The left wall of a glazed machine hood has a horizontal rail at the bottom and another at the top.

- Each spans 1,440 mm between two 30 mm corner posts, which are slotted for M6 button heads.
- Uprights meet the bottom rail at −370, −225 and 195 mm from its middle, toward the rear. Only the one at −225 runs up to the top rail.
- Each upright has an M6 button screw in its end, which takes a 4 mm hex key. It must be tightened after the rail is in place.
- 6 mm panes stand on the bottom rail and hang up into the top one. The top rail also carries one edge of a 4 kg roof pane.
- Three angle brackets hold the bottom rail to the machine's deck. Their M5 screws go into T-nuts in its inner side, at −340, −190 and 660 mm from its middle, toward the rear.
- Keep the number of different parts low.
- 24 a year, both positions together.

Both rails are the same part: 1,440 mm of slotted 30 mm profile in 6063-T6, sawn, drilled in a jig and anodised. Slots on all four sides hold the wall panes, the roof pane, the uprights' screw heads and the deck brackets' T-nuts, so the joints within the wall need no brackets and the panes no glazing strips.

The screw heads sit inside the slot once the upright has been slid into place. Three 5.2 mm holes, at −370, −225 and 195 mm, run right through the bar, and a 4 mm key, 4.6 mm over its corners, reaches the heads through them. The deck covers the bottom rail's holes, so the screws there are tightened before the hood is set on it. In the top position only the middle hole is used. Two spare holes cost less than a second part to draw, stock and confuse.

The top rail carries about 20 N of roof pane, and the upright at −225 props it, so bending is no issue. M6 threads 16 mm deep in both ends hold the screws that slide into the corner posts.

The part in FreeCAD (millimetres):

```python
"""Left hood rail. Its length lies along z, which points to the rear; y points up. The origin is its middle."""

import FreeCAD as App
import Part
from FreeCAD import Vector

DEPTH = 1500
PITCH = 1.0
UP = Vector(0, 0, 1)
DOWN = Vector(0, 0, -1)
BACK = Vector(0, 1, 0)


def drill(part, points, way, d, depth):
    """Holes into the face that looks that way."""
    return part.cut([Part.makeCylinder(d / 2, depth, p, way * -1) for p in points])


slot, lip, cavity, depth, web, m, key, screw_length = 6.2, 3, 16, 9.7, 1.4, 6, 5.2, 16
SHORT_POST_Y, LEFT_MULLION_Y, TALL_POST_Y = -370, -225, 195


def profile_section(size, z):
    """The outline of a profile; slot 0 looks along +x."""
    h, edge = size / 2, size / 20
    half = [(h, slot / 2), (h - lip, slot / 2), (h - lip, cavity / 2), (cavity / 2 + web, cavity / 2), (h - depth, h - depth - web)]
    groove = [(u, -v) for u, v in half] + half[::-1]
    outline = []
    for k in range(4):
        turn = App.Rotation(UP, 90 * k)
        outline += [turn.multVec(Vector(u, v, z)) for u, v in [(h, edge - h), *groove, (h, h - edge)]]
    return outline


size, length = 30, DEPTH - 60
along_y = (SHORT_POST_Y, LEFT_MULLION_Y, TALL_POST_Y)
core = m - PITCH

outline = profile_section(size, -length / 2)
part = Part.Face(Part.makePolygon(outline + outline[:1])).extrude(Vector(0, 0, length))
part = drill(part, [Vector(0, 0, length / 2)], UP, core, length)
part = drill(part, [Vector(0, 0, length / 2)], UP, m, screw_length)
part = drill(part, [Vector(0, 0, -length / 2)], DOWN, m, screw_length)
part = drill(part, [Vector(0, size / 2, z) for z in along_y], BACK, key, size)

result = part
Part.show(result)
```
